- Job: hold up the front of an aluminium equipment tray in a small boat, and tie it to the hull.
- Datum: centreline and base line, on a cross-section of the hull.
- Hull inside, 2.5 mm formed plastic: 32 up at the centreline, rising to crowns 76 up at 70 either side, then falling to about 43 at 126. No holes are allowed in it.
- Tray underside: flat, 90 up. M4 screws come down at 82 either side and reach 8.5 below it.
- Nuts and screw ends stick out 2.5 below the tray at 45 and 70 either side, within 3 of the section's plane.
- Bilge water must run along the keel past this part.
- Load: 30 N standing, from battery and electronics, plus knocks in transport. The tray comes out for service.
- 60 a year.

The hull offers two crowns close under the tray, so I span them with one beam, 198 mm long and 12 mm thick. Its underside copies the hull over the crowns, less 0.2 mm for adhesive, and is bonded there. One piece keeps both screw points level and at the right spacing, which two loose blocks would not.

Between the crowns the beam's underside stays at 64 mm, over 30 mm above the keel, so bilge water passes freely. A slot of 80 × 12 mm takes out material the load doesn't need.

The top is cut down by 4 mm over the middle 150 mm, which clears the nuts and screw ends. That leaves the tray seated on the two ends only, right at its screws. There, brass M4 inserts sit in holes 10.5 mm deep and stand up to repeated service.

PA12 printed from powder gives the curved foot directly, without a mould or hand fitting.

The part in CadQuery (millimetres):

```python
"""Fore bearer. Notched for the nuts under the tray.
x runs from the centreline, z up from the base line, and y aft from the middle of the boat's length: the brief's cross-section is at y = -99."""

import math
import cadquery as cq

BEAM = 460
WALL = 2.5  # of the formed shells
ROOT_R = 3
GLUE = 0.2
COUNTER_Z = 93  # the flat over the propellers
LINES = (  # y, height of the keel, then x and z of tunnel, sponson and chine
    (-375, 200, 26, 220, 46, 240, 70, 262),
    (-350, 141, 26, 160, 46, 180, 70, 204),
    (-325, 94, 28, 116, 46, 137, 66, 160),
    (-300, 66, 32, 96, 50, 108, 74, 137),
    (-270, 49, 38, 85, 62, 90, 100, 129),
    (-230, 37, 48, 80, 80, 74, 133, 120),
    (-170, 29, 60, 78, 106, 56, 167, 110),
    (-100, 29, 70, 74, 126, 40, 191, 101),
    (-20, 29, 74, 72, 139, 25, 204, 92),
    (60, 31, 76, 72, 146, 20, 205, 85),
    (140, 42, 78, 76, 149, 20, 204, 82),
    (200, 60, 80, 83, 150, 23, 204, 88),
    (228, 74, 80, 88, 150, 29, 204, 92),
    *((y, COUNTER_Z, 80, COUNTER_Z, 150, COUNTER_Z, 204, COUNTER_Z) for y in (292, 330, 375)),
)
TRAY_Z = 90
BEARER_Y, BEARER_T, BEARER_W, BEARER_SILL, TRAY_SCREW_X, BEARER_NOTCH = -99, 12, 198, 64, 82, (150, 4)
INSERT_L = {3: 6, 4: 8}
INSERT_ROOM = 2.5
SIDES = (1, -1)  # port, starboard


def cached(function):
    """The function, working out each result only once."""
    known = {}

    def look_up(*args):
        if args not in known:
            known[args] = function(*args)
        return known[args]

    return look_up


@cached
def faired(rows, at):
    """The row whose first size is at, on curves that pass through the given rows and never overshoot them."""
    rates = [[(v - u) / (b[0] - a[0]) for u, v in zip(a, b)] for a, b in zip(rows, rows[1:])]
    slopes = [rates[0], *([2 * p * q / (p + q) if p * q > 0 else 0 for p, q in zip(a, b)] for a, b in zip(rates, rates[1:])), rates[-1]]
    k = min(max(sum(r[0] <= at for r in rows), 1), len(rows) - 1) - 1
    h = rows[k + 1][0] - rows[k][0]
    u = (at - rows[k][0]) / h
    return [(1 + 2 * u) * (1 - u) ** 2 * a + u * (1 - u) ** 2 * h * p + u * u * (3 - 2 * u) * b + u * u * (u - 1) * h * q
            for a, b, p, q in zip(rows[k], rows[k + 1], slopes[k], slopes[k + 1])]


@cached
def section_z(x, y):
    """A section runs from the keel over the tunnel and the sponson to the chine, and levels out beyond it."""
    _, keel, tx, tz, sx, sz, cx, cz = faired(LINES, y)
    rise = (cz - sz) / (cx - sx)
    return faired(((-tx, tz), (0, keel), (tx, tz), (sx, sz), (cx, cz), (cx + 40, cz + 40 * rise), (BEAM, cz + 80 * rise)), x)[1]


def bottom_z(x, y, t):
    """The height of the bottom, eased over a batten's width."""
    if t:
        across, along = bottom_z(x + 2, y, 0) - bottom_z(x - 2, y, 0), bottom_z(x, y + 2, 0) - bottom_z(x, y - 2, 0)
        return bottom_z(x, y, 0) + t * math.hypot(1, across / 4, along / 4)
    batten = (-6, -2, 2, 6)
    return sum(section_z(abs(x + i), y + j) for i in batten for j in batten) / len(batten) ** 2


def bottom(t):
    """The bottom as one surface."""
    net = [[cq.Vector(x, y, bottom_z(x, y, t)) for x in range(-224, 225, 8)] for y in range(-368, 369, 8)]
    return cq.Face.makeSplineApprox(net, tol=0.2)


def bearer(y):
    """Bonded across both tunnels; bilge water passes under its sill."""
    hull = cq.Solid.extrudeLinear(bottom(WALL).translate(cq.Vector(0, 0, GLUE)), cq.Vector(0, 0, -100))
    slot = (
        cq.Workplane("XZ", origin=(0, y, (BEARER_SILL + TRAY_Z - BEARER_NOTCH[1]) / 2))
        .slot2D(80, 12)
        .extrude(BEARER_T, both=True)
    )
    return (
        cq.Workplane("XY", origin=(0, y, BEARER_SILL))
        .box(BEARER_W, BEARER_T, TRAY_Z - BEARER_SILL, centered=(True, True, False))
        .edges("|Z")
        .fillet(ROOT_R)
        .cut(hull)
        .cut(slot)
        .copyWorkplane(cq.Workplane("XY", origin=(0, y, TRAY_Z)))
        .pushPoints([(s * TRAY_SCREW_X, 0) for s in SIDES])
        .hole(4 + 1, INSERT_L[4] + INSERT_ROOM)
    )


notch = cq.Workplane("XY", origin=(0, BEARER_Y, TRAY_Z - BEARER_NOTCH[1])).box(
    BEARER_NOTCH[0], 2 * BEARER_T, BEARER_NOTCH[1], centered=(True, True, False)
)

result = bearer(BEARER_Y).cut(notch)
```
